Forty a year, two in each hand exoskeleton: a lever that passes the drive's push to a finger's middle joint.

Its pivot is the datum, x towards the wrist, z up, finger straight. At the pivot it turns on a fixed ridge 5 mm wide, with a 2.5 mm pin that runs in the ridge's bush. The ridge stands on a roof 3.5 mm below the pivot, whose front edge lies at x = -3.7. Two noses on the ridge, of 1 mm radius at (6.3, 2.1) and (-2.6, -2.5), must stop the lever 3° past straight and 1.5° past the finger's full bend. Two drive links push at (6, 7). They stand outside the lever, inner faces 15.7 mm apart, and pivot on shouldered M2 screws. At (-20.5, 23) it presses a rocker 2.66 mm thick, on a 2.5 mm pin.

A strong patient puts 260 N on the two links together. The lever swings 83° downwards. The rocker turns on a round lug of 3.7 mm radius, which stands at (-26.5, 9.5) when the finger is straight. The far side must carry a bar magnet, 4 x 3 x 2 mm, that lies level at mid swing; a sensor below it reads the angle. Sweat reaches everything.

The magnet rules out ordinary steel, which would draw its field aside. Titanium is non-magnetic, needs no coating against sweat and holds M2 threads well. At 40 a year I mill it from plate, with the outline and both forks in one set-up.

The body is 10.4 mm wide. A 5.2 mm slot straddles the ridge and leaves 2.6 mm cheeks that grip the pivot pin. Its floor, 3.4 mm above the pivot, lands on the ridge's stops. The hub is 6 mm round and 15.4 mm wide, so it fits between the links, and is tapped M2 from both ends.

Towards the tip the lever narrows to 6 mm, with a 3 mm slot for the rocker. The pin there is pressed in flush. The belly is hollowed to a 17.6 mm radius, and clears the roof's front edge by 0.5 mm at full bend. The lug stays 7.9 mm from the tip's round, its nearest metal.

A slot 0.5 mm deep in the far cheek keys the magnet. It is cut 42° off level, so the magnet lies level halfway through the 83° swing.

CAD program (build123d, mm):

```python
"""Lever. The origin is on its pivot."""

import math
from build123d import *

PITCH = {1.6: 0.35, 2: 0.4, 2.5: 0.45, 3: 0.5, 4: 0.7, 5: 0.8, 6: 1, 8: 1.25}  # ISO metric coarse
PLAY = 0.1  # the fork's play on each side of the ridge
PIN_D = 2.5
PRESS = 0.02
PIN_GRIP = PIN_D - PRESS
FLUSH_HEAD, FLUSH_LAND = 0.6, 0.1  # a flush pin's countersunk head is this much wider than its shank, and stops the press
WALL = 1.5
RIDGE_W = 5
LINK_W = 6
FORK_W = 10.4
SLOT_W = 3
LEVER_HUB, LEVER_TIP = (6, 7), (-20.5, 23)
LEVER_FORK, LEVER_SLOT, LEVER_TAPER = 3.4, 9, (-11, -4)
HUB_W, HUB_D = 15.4, 6  # between the two drive links
PIVOT_THREAD = 3.5
EYE_R = 2.8
LEVER_SIDE = ((0, 0, EYE_R), (*LEVER_HUB, HUB_D / 2), (7, 11.6, 1.2), (3.5, 23, -10), (-23.5, 4, 22.4), (*LEVER_TIP, 3.2), (-21, 1.5, -17.6))
ANGLE_SLOT_W = 3.175
ANGLE_SEAT = 0.5
ANGLE_CLOCK = 42


def belt(*circles):
    """The outline that runs anticlockwise round circles (x, y, r); a negative r is a hollow, none a corner."""
    circles = [(*c, 0)[:3] for c in circles]
    runs = []
    for (ax, ay, ar), (bx, by, br) in zip(circles, circles[1:] + circles[:1]):
        way = math.atan2(by - ay, bx - ax) - math.asin((br - ar) / math.hypot(bx - ax, by - ay))
        out = Vector(math.sin(way), -math.cos(way))
        runs.append((Vector(ax, ay) + out * ar, Vector(bx, by) + out * br, Vector(math.cos(way), math.sin(way))))
    with BuildSketch() as outline:
        with BuildLine():
            for (start, end, way), (onward, _, _) in zip(runs, runs[1:] + runs[:1]):
                Line(start, end)
                if (onward - end).length > 1e-6:
                    TangentArc(end, onward, tangent=way)
        make_face()
    return outline.sketch


def rounded(*corners):
    """An anticlockwise polygon whose corners (x, y, r) are rounded."""
    spots, circles = [Vector(*c[:2]) for c in corners], []
    for k, corner in enumerate(corners):
        come, go = (spots[k] - spots[k - 1]).normalized(), (spots[(k + 1) % len(spots)] - spots[k]).normalized()
        turn, r = math.atan2(come.cross(go).Z, come.dot(go)), (*corner, 0)[2]
        centre = spots[k] + (go - come).normalized() * (r / math.cos(turn / 2))
        circles.append((centre.X, centre.Y, math.copysign(r, turn)))
    return belt(*circles)


def box(u0, u1, v0, v1, r=0):
    return rounded((u0, v0, r), (u1, v0, r), (u1, v1, r), (u0, v1, r))


def disc(u, v, d):
    with BuildSketch() as outline:
        with Locations((u, v)):
            Circle(d / 2)
    return outline.sketch


def across(side_view, y0, y1=None, mode=Mode.ADD):
    """Extrudes an (x, z) outline from y0 to y1, or y0 wide about the middle."""
    y0, y1 = (-y0 / 2, y0 / 2) if y1 is None else sorted((y0, y1))
    extrude(Plane.XZ.offset(-y0) * side_view, amount=y1 - y0, dir=(0, 1, 0), mode=mode)


def upright(plan, z0, z1, mode=Mode.ADD):
    extrude(Plane.XY.offset(z0) * plan, amount=z1 - z0, dir=(0, 0, 1), mode=mode)


Y = Vector(0, 1, 0)
FROM_MOUTH = (Align.CENTER, Align.CENTER, Align.MIN)


def hole(at, way, d, depth, mouth=0):
    """A hole from a face; mouth is the diameter of a 90 degree countersink."""
    with Locations(Plane(at, z_dir=way)):
        Cylinder(d / 2, depth, align=FROM_MOUTH, mode=Mode.SUBTRACT)
        if mouth:
            Cone(mouth / 2, d / 2, (mouth - d) / 2, align=FROM_MOUTH, mode=Mode.SUBTRACT)


def tapped(at, way, d, engaged):
    """A blind thread with room for the screw's tip and the tap's."""
    hole(at, way, d, engaged + 1.6 * PITCH[d])
    hole(at, way, d - PITCH[d], engaged + 3.2 * PITCH[d])


def cross_hole(x, z, d, width=40):
    hole((x, -width / 2, z), Y, d, width)


def flush_seat(x, z, d, *faces):
    """A hole that grips flush pins of diameter d, countersunk in the faces at these y."""
    cross_hole(x, z, d - PRESS)
    for y in faces:
        hole((x, y, z), -math.copysign(1, y) * Y, d - PRESS, WALL, mouth=d + FLUSH_HEAD + 2 * FLUSH_LAND)


with BuildPart() as lever:
    across(belt(*LEVER_SIDE), FORK_W)
    for side in (-1, 1):  # it narrows toward the tip
        corners = [(-30, side * LINK_W / 2), (LEVER_TAPER[0], side * LINK_W / 2, 10), (LEVER_TAPER[1], side * FORK_W / 2), (LEVER_TAPER[1], side * FORK_W), (-30, side * FORK_W)]
        upright(rounded(*corners[::side]), -5, 30, Mode.SUBTRACT)
    across(disc(*LEVER_HUB, HUB_D), HUB_W)
    across(box(-10, 10, -5, LEVER_FORK), RIDGE_W + 2 * PLAY, mode=Mode.SUBTRACT)
    across(box(-30, LEVER_TIP[0] + LEVER_SLOT, 0, 30), SLOT_W, mode=Mode.SUBTRACT)
    across(Rot(0, 0, -ANGLE_CLOCK) * box(-FORK_W, FORK_W, -ANGLE_SLOT_W / 2, ANGLE_SLOT_W / 2), FORK_W / 2 - ANGLE_SEAT, FORK_W / 2, Mode.SUBTRACT)
    cross_hole(0, 0, PIN_GRIP)
    flush_seat(*LEVER_TIP, PIN_D, -LINK_W / 2)
    for side in (-1, 1):
        tapped((LEVER_HUB[0], side * HUB_W / 2, LEVER_HUB[1]), -side * Y, 2, PIVOT_THREAD)

result = lever.part
```
